This part ends the swing of a robot arm's turning column by striking a fixed lug. One per arm, 60 a year.

Datum: the column's flat underside, and a point on it 158 mm from the turning axis.
- At that point the ductile iron column has a 28 mm H7 seat, 9 mm deep, and an M16 thread above it.
- The lug's top is 30 mm below the underside. The part must overlap it by at least 20 mm.
- A housing top lies 112 mm below the underside.
- Towards the axis, a plate of 134 mm radius turns with the column.
- At the drive's peak torque the blow is 10.5 kN, sideways, and may land at the part's very end.
- It must be replaceable from below. Indoors, with metal dust.

A round pin meets the lug the same way from both directions and needs only a lathe. It is C45, plated against rust.

The pin is 36 mm across and hangs 55 mm down, so it overlaps the lug by 25 mm. An 8 mm spigot, 27.96 mm across, sits in the seat and takes the shear off the screw. The M16 screw goes up through a 17.5 mm hole. Its head bears 37 mm down, in a 26 mm counterbore 18 mm deep, so the lug cannot strike it.

With the blow 54 mm from the seat, the root carries 10.5 kN x 54 = 567 N m. A 1 mm chamfer leaves 34 mm across there, and on a modulus of 3,588 mm³ that is 158 MPa. Where the counterbore begins, the wall is thinner but the lever is only 17 mm, which gives 54 MPa. Its inner side stays 6 mm clear of the turning plate.

The model, in CadQuery:

```python
"""Stop pin. z = 0 is the column's underside, and z points down from it, so the model stands upside down."""

import cadquery as cq

FIT = 0.04  # play of a spigot in its H7 seat, taken off the spigot
LEAD = 1  # lead-in chamfer
CLEARANCE = {3: 3.4, 4: 4.5, 5: 5.5, 6: 6.6, 8: 9, 10: 11, 12: 13.5, 16: 17.5}

STOP_SPIGOT = (28, 8)
STOP_GRIP = 37
STOP_COLUMN = (36, 55)
STOP_BORE = 26

# column with its spigot
pin = (
    cq.Workplane("XY")
    .circle(STOP_COLUMN[0] / 2)
    .extrude(STOP_COLUMN[1])
    .faces("<Z")
    .edges()
    .chamfer(LEAD)
    .faces("<Z")
    .workplane()
    .circle((STOP_SPIGOT[0] - FIT) / 2)
    .extrude(STOP_SPIGOT[1])
)

# screw hole, with the head sunk in the column
pin = (
    pin.faces(">Z")
    .workplane()
    .cboreHole(CLEARANCE[16], STOP_BORE, STOP_COLUMN[1] - STOP_GRIP)
)

# lead-ins at both ends and at the screw's seat
pin = pin.faces("<Z or >Z").edges().chamfer(LEAD)
pin = pin.edges(
    cq.selectors.BoxSelector(
        (-CLEARANCE[16] / 2 - 1, -CLEARANCE[16] / 2 - 1, STOP_GRIP - 0.5),
        (CLEARANCE[16] / 2 + 1, CLEARANCE[16] / 2 + 1, STOP_GRIP + 0.5),
        boundingbox=True,
    )
).chamfer(LEAD)

result = pin
```
